Two parallel bars under a cargo drone carry its battery drawer on top and its load hooks below; this is one of them. Distances are from its middle, with the tail as plus. Its ends enter 14.2 mm sockets with floors at ±165.5 mm and level 4.5 mm bolt holes at ±156.5 mm; the cross members that hold them lie at ±180.5 mm. Two hooks lie against its underside in 14 mm hollows and are held by vertical M4 screws at ±31 mm. Those screws also pass through the drawer's guide, which rests on top and has further M4 bolts at -72 and +88 mm. In hover each hook pulls down with 54 N, and the battery adds 28 N spread along the guide; a climb at full throttle multiplies both by 1.7. The place is wet and dusty. 600 a year.

Hooks and battery together bend the bar with about 9.8 N m near its middle. The vertical screw holes sit right there and cut the most stressed fibres, so I check that section and not the plain tube. With 14 mm outside and a 2.5 mm wall, a 4.5 mm hole leaves about 125 mm³ of section modulus, and the stress in hover is 80 MPa. A climb at full throttle raises it to about 135 MPa, roughly half of what 6061-T6 yields at.

The piece itself is drawn tube, sawn to 331 mm so that it reaches both socket floors, and anodised against the wet.

All holes are 4.5 mm for M4. Four run vertically, at ±31, -72 and +88 mm, so one screw can hold guide, rail and hook together. The two end holes run level, across the sockets. The bolts at -72 and +88 mm aren't symmetrical, so the fitter has to turn the right end to the tail.

The part in FreeCAD (millimetres):

```python
"""Rail."""

import math
import FreeCAD as App
import Part
from FreeCAD import Vector

CLEAR = {3: 3.4, 4: 4.5}
EYE_R = 241
EYE_Y = 27
LEG_SOCKET_AT = 47.5
KNEE_Z = 461
SKID_X = 278
CORNER_Y = 333
FOAM_D = 40
RACK_Z = 392
RACK_D = 14
RACK_WALL = 2.5
TEE_SEAT = 15
TEE_BOLT = 24
GUIDE_BOLTS_Y = (-72, 88)
HOOK_Y = 27
HOOK_WEB = 8
SKID_Z = FOAM_D / 2
BRACE_OUT = EYE_R * math.cos(math.radians(30)) + EYE_Y * math.sin(math.radians(30))
LEG = App.Rotation(Vector(0, 0, 1), 30).multVec(Vector(BRACE_OUT, LEG_SOCKET_AT, 0))
KNEE, CORNER = Vector(LEG.x, LEG.y, KNEE_Z), Vector(SKID_X, CORNER_Y, SKID_Z)
LEG_UP = (KNEE - CORNER).normalize()
CROSS_Y = (CORNER + LEG_UP * ((RACK_Z - SKID_Z) / LEG_UP.z)).y
HOOK_SCREW_Y = HOOK_Y + HOOK_WEB / 2


def bore(part, at, along, d, depth):
    """A flat-bottomed hole in the piece that is being built."""
    return part.cut(Part.makeCylinder(d / 2, depth, at, along))


def cross_hole(part, at, along, d, length=100):
    return bore(part, at - along * (length / 2), along, d, length)


def tube(d, wall, start, end):
    """Along x."""
    at, along = Vector(start, 0, 0), Vector(1, 0, 0)
    outer = Part.makeCylinder(d / 2, end - start, at, along)
    return outer.cut(Part.makeCylinder(d / 2 - wall, end - start, at, along))


def rail_holes():
    return [(s * (CROSS_Y - TEE_BOLT), Vector(0, 1, 0), CLEAR[4]) for s in (1, -1)] + [(y, Vector(0, 0, 1), CLEAR[4]) for y in (HOOK_SCREW_Y, -HOOK_SCREW_Y, *GUIDE_BOLTS_Y)]


part = tube(RACK_D, RACK_WALL, TEE_SEAT - CROSS_Y, CROSS_Y - TEE_SEAT)
for x, along, d in rail_holes():
    part = cross_hole(part, Vector(x, 0, 0), along, d)

result = part
Part.show(result)
```
